- One cushion for seat and legs of a treatment chair; patients sit up to an hour.
- It is bonded on a steel pan 410 mm wide. From the rear the pan's top rises at 9.9° for 413 mm, turns over a rounded knee, and falls at 4.7° for about 500 mm to the feet.
- Side pads at the hips leave 502 mm between them.
- Load: 1350 N, most of it on the rear part.
- The patient's calves rest on the front part, and the feet end near its edge.
- Wiped with disinfectant after each patient; no seams that hold dirt.
- 50 a year.

Sewn covers have seams, so I mould the cushion in foam with its own closed skin. It comes from the mould finished, and fifty a year are enough to justify a simple one.

The underside copies the pan, knee included, so the bond is even and the foam can't creep forward. The seat part is about 73 mm thick. Spread over some 0.15 m², 1350 N is 9 kPa, and the foam has to carry that without the patient feeling steel. Legs weigh less, so the thickness falls to about 52 mm at the feet.

At the hips it is 500 mm wide, 1 mm clear of each side pad, and it overhangs the pan by 45 mm so that no steel edge meets a hand or thigh. Toward the feet it narrows to 444 mm. The upper edges are rounded to 22 mm, and the sides have 2° of draft to leave the mould.

The part in build123d (millimetres):

```python
"""Seat cushion. x runs toward the feet, with the pan's rear edge at x = 335; z = 0 is the underside of that edge."""

import math
from functools import cache
from build123d import *

PAN = ((335, 322), (748, 394), (1255, 352))  # underside of the seat pan
PAN_T = 3
KNEE_R = 60
SEAT_HALF = 250
FOOT_HALF = 222
SEAT_T = 76
LEG_T = 54
CUSHION_R = 22
CUT = Mode.SUBTRACT


def edges_through(points, closed):
    """Straights through (x, y) points; a third number rounds that corner, or chamfers it if it is negative."""
    spots, edges, corners = [Vector(*p[:2]) for p in points], [], []
    for k, p in enumerate(points):
        size, at = p[2] if len(p) > 2 else 0, spots[k]
        if not size:
            corners.append((at, at, None))
            continue
        back, on = (spots[k - 1] - at).normalized(), (spots[(k + 1) % len(spots)] - at).normalized()
        half = math.radians(back.get_angle(on)) / 2
        leg = size / math.tan(half) if size > 0 else -size
        a, b = at + back * leg, at + on * leg
        crown = at + (back + on).normalized() * (size / math.sin(half) - size)
        corners.append((a, b, Edge.make_three_point_arc(a, crown, b) if size > 0 else Edge.make_line(a, b)))
    for k, (_, leaves, edge) in enumerate(corners):
        edges += [edge] if edge else []
        arrives = corners[(k + 1) % len(corners)][0]
        if (closed or k < len(corners) - 1) and (arrives - leaves).length > 1e-6:
            edges.append(Edge.make_line(leaves, arrives))
    return edges


def outline(points, plane=Plane.XY):
    """A face through those points, looking along the plane's z."""
    face = Face(Wire(edges_through(points, True)))
    return plane * (face if face.normal_at().Z > 0 else Face(Wire(edges_through(points[::-1], True))))


def beside(points, by, closed=False):
    """The same path, moved to its left."""
    out = []
    for k, p in enumerate(points):
        ways = [(Vector(*points[b % len(points)][:2]) - Vector(*points[a][:2])).normalized() for a, b in ((k - 1, k), (k, k + 1)) if closed or 0 <= a and b < len(points)]
        left = Vector(0, 0, 1).cross(ways[0] + ways[-1]).normalized()
        at = Vector(*p[:2]) + left * (by / left.dot(Vector(0, 0, 1).cross(ways[0])))
        out.append((at.X, at.Y, p[2] - math.copysign(1, ways[0].cross(ways[-1]).Z) * by) if len(p) > 2 and p[2] else (at.X, at.Y))
    return out


def swollen(core, by):
    """A convex core, grown all round: its edges get that radius."""
    return core.solid().offset_3d([], by, kind=Kind.ARC).solid()


def tapered(plan, z0, z1, draft):
    """A block on that plan at z = 0, which narrows upward."""
    block = Solid.extrude(outline(plan, Plane.XY.offset(z0)), Vector(0, 0, z1 - z0))
    return block.draft([face for face in block.faces() if abs(face.normal_at().Z) < 0.5], Plane.XY, draft)


def pan_z(x, above=0):
    (x0, z0), (x1, z1) = PAN[:2] if x < PAN[1][0] else PAN[1:]
    return z0 + (x - x0) * (z1 - z0) / (x1 - x0) + above


def roofed(plan, roof, edge, draft, floor):
    """A cushion's or a shell's convex core: its plan at z = 0, under a roof line that is seen from the side."""
    block = tapered(beside(plan, edge / math.cos(math.radians(draft)), True), -floor, max(z for _, z in roof), draft)
    under = beside(roof, -edge)
    return block & Solid.extrude(outline([*under, (under[-1][0], -2 * floor), (under[0][0], -2 * floor)], Plane.XZ.offset(-400)), Vector(0, -800, 0))


def under_seat():
    """All that lies under the seat pan's top, in the cushion's place."""
    path = [(x, pan_z(x) - PAN[0][1], *r) for x, *r in ((200,), (PAN[1][0], KNEE_R), (1350,))]
    return Solid.extrude(outline([*beside(path, PAN_T), (1350, -120), (200, -120)], Plane.XZ.offset(-400)), Vector(0, -800, 0))


@cache
def seat_form():
    plan = [(PAN[0][0], -SEAT_HALF, 60), (800, -SEAT_HALF, 400), (PAN[2][0], -FOOT_HALF, 70), (PAN[2][0], FOOT_HALF, 70), (800, SEAT_HALF, 400), (PAN[0][0], SEAT_HALF, 60)]
    roof = [(x, pan_z(x, t) - PAN[0][1]) for x, t in ((280, SEAT_T), (PAN[1][0] - 20, SEAT_T), (1310, LEG_T))]
    return swollen(roofed(plan, roof, CUSHION_R, 2, 30), CUSHION_R)


@cache
def make_seat_cushion():
    with BuildPart() as cushion:
        add(seat_form())
        add(under_seat(), mode=CUT)
    return cushion.part


result = make_seat_cushion()
```
